A classroom robot needs tyres that grip vinyl and short carpet and climb the 2 mm edge of a floor mat, which takes a friction coefficient of about 0.5. Each carries 2.4 N and passes up to 0.134 N m, when a child holds the wheel.

The tyre goes on a rigid hub, 19 mm wide. Measured from the hub's mid-plane, a band 35.5 mm across runs to 4.5 mm on each side, slopes at 45° to 31.5 mm across, and leaves a seat 3 mm wide at each edge. Six pockets are spaced evenly round the band, each 4.25 mm round the rim, 6.25 across it and 1.25 deep.

The axle stands 21.5 mm above the floor, which fixes the outside diameter at 43 mm. Worn tyres are changed by hand, without glue. Volume: 300 a year, and the shop can't print flexible plastic.

Natural rubber gives the grip, and 300 a year suits a simple mould: two plates round a loose core. The plates part at the mid-plane, where two staggered rows of 13 lugs meet. The lugs slant by 5 mm over the depth of each plate, too far for the rubber to give in a straight pull. So the plates must be drawn apart evenly while the tyre turns by about 14° between them, and the core must be free to turn with it. The rubber then has to give only a little; flanks sloped by 21° ease that.

The tyre must then strip off the core, and later go over the hub. Its narrowest bore, 30.7 mm, has to pass a 35.5 mm band: a stretch of 16 %, easy for rubber. The carcass is kept to about 2.2 mm over the band so that a hand can do it.

All bores are 0.8 mm under the hub, so the tyre hugs it. Friction alone isn't trusted with the torque: six keys, 4 x 6 mm, drop into the pockets.

The lugs stand 1.65 mm above the carcass. The tread is crowned by 0.4 mm toward bevelled shoulders.

The tyre is moulded 42.3 mm across, because the hub swells it by about 0.7 mm: rubber keeps its volume, so over the band the carcass grows from 39 to √(39² - 34.7² + 35.5²) = 39.7 mm and carries the lugs out with it. On the hub the tyre is then 43 mm across. Moulded at 43 mm, it would grow to about 43.7 mm and lift the axle by 0.35 mm.

CAD program (FreeCAD, mm):

```python
"""Tyre."""

import math
import FreeCAD as App
import Part
from FreeCAD import Vector

WHEEL_D = 43
WHEEL_W = 19
SIDES = (1, -1)  # the tyre's two halves, above and below its mid-plane
HUB_D = 31.5
KEY_COUNT, KEY_W, KEY_L, KEY_H = 6, 4, 6, 1
CARCASS_D, TYRE_STRETCH, TYRE_SWELL = 39, 0.8, 0.7  # the hub stretches the bores by 0.8, which swells the outside by 0.7, to WHEEL_D
BAND_D, BEAD_W = 35.5, 3
LUG_COUNT, LUG_W, LUG_FLANK, LUG_SWEEP, LUG_OVERLAP, LUG_SHOULDER, LUG_CROWN, LUG_PHASE = 13, 2.9, 21, 5.2, 0.4, 0.9, 0.4, -5
AXIS = Vector(0, 0, 1)


def wheel_rim(shrink=0):
    """Section of the hub's rim about the wheel's middle: a raised band between two seats for the tyre's beads."""
    half, bead_r, band_r = WHEEL_W / 2, (HUB_D - shrink) / 2, (BAND_D - shrink) / 2
    upper = [(band_r, half - BEAD_W - band_r + bead_r), (bead_r, half - BEAD_W), (bead_r, half), (0, half)]
    points = [Vector(x, 0, z) for x, z in upper] + [Vector(x, 0, -z) for x, z in reversed(upper)]
    return Part.Face(Part.makePolygon(points + points[:1]))


def lug_angles(side):
    return [LUG_PHASE + (k + (side < 0) / 2) * 360 / LUG_COUNT for k in range(LUG_COUNT)]


half, carcass_r, tread_r = WHEEL_W / 2, CARCASS_D / 2, (WHEEL_D - TYRE_SWELL) / 2
rim = wheel_rim(TYRE_STRETCH)

# Envelope of the lugs; its bevels end inside the carcass, just short of the end faces
shoulders = [Vector(LUG_CROWN - tread_r, 0, side * (half - LUG_SHOULDER)) for side in SIDES]
bevels = [s + (Vector(0.1 - carcass_r, 0, side * half) - s) * 0.96 for s, side in zip(shoulders, SIDES)]
outline = Part.makePolygon([shoulders[0], bevels[0], Vector(0, 0, bevels[0].z), Vector(0, 0, bevels[1].z), bevels[1], shoulders[1]])
crown = Part.Arc(shoulders[1], Vector(-tread_r, 0, 0), shoulders[0]).toShape()
envelope = Part.Face(Part.Wire(outline.Edges + [crown])).revolve(Vector(0, 0, 0), AXIS, 360)

# Two staggered rows of slanted lugs with sloping flanks, a crowned top and bevelled shoulders
lugs = []
for side in SIDES:
    edge, apex = side * half, -side * LUG_OVERLAP
    sections = []
    for radius in (carcass_r - 1, tread_r):
        width = LUG_W + 2 * (tread_r - radius) * math.tan(math.radians(LUG_FLANK))
        points = [
            Vector(radius, (LUG_SWEEP - width) / 2, edge),
            Vector(radius, (LUG_SWEEP + width) / 2, edge),
            Vector(radius, (width - LUG_SWEEP) / 2, apex),
            Vector(radius, (-width - LUG_SWEEP) / 2, apex),
        ]
        sections.append(Part.makePolygon(points + points[:1]))
    lug = Part.makeLoft(sections, True, True).common(envelope).Solids[0]
    lugs += [lug.rotated(Vector(0, 0, 0), AXIS, angle) for angle in lug_angles(side)]

# A thin carcass, which strips off its mould; its beads hug the hub's band, and keys drive it
carcass = Part.makeCylinder(carcass_r, WHEEL_W, Vector(0, 0, -half))
carcass = carcass.cut(rim.revolve(Vector(0, 0, 0), AXIS, 360))
key = Part.makeBox(2 * KEY_H, KEY_W, KEY_L, Vector(BAND_D / 2 - KEY_H, -KEY_W / 2, -KEY_L / 2))
keys = [key.rotated(Vector(0, 0, 0), AXIS, k * 360 / KEY_COUNT) for k in range(KEY_COUNT)]

result = carcass.multiFuse(lugs + keys)
Part.show(result)
```
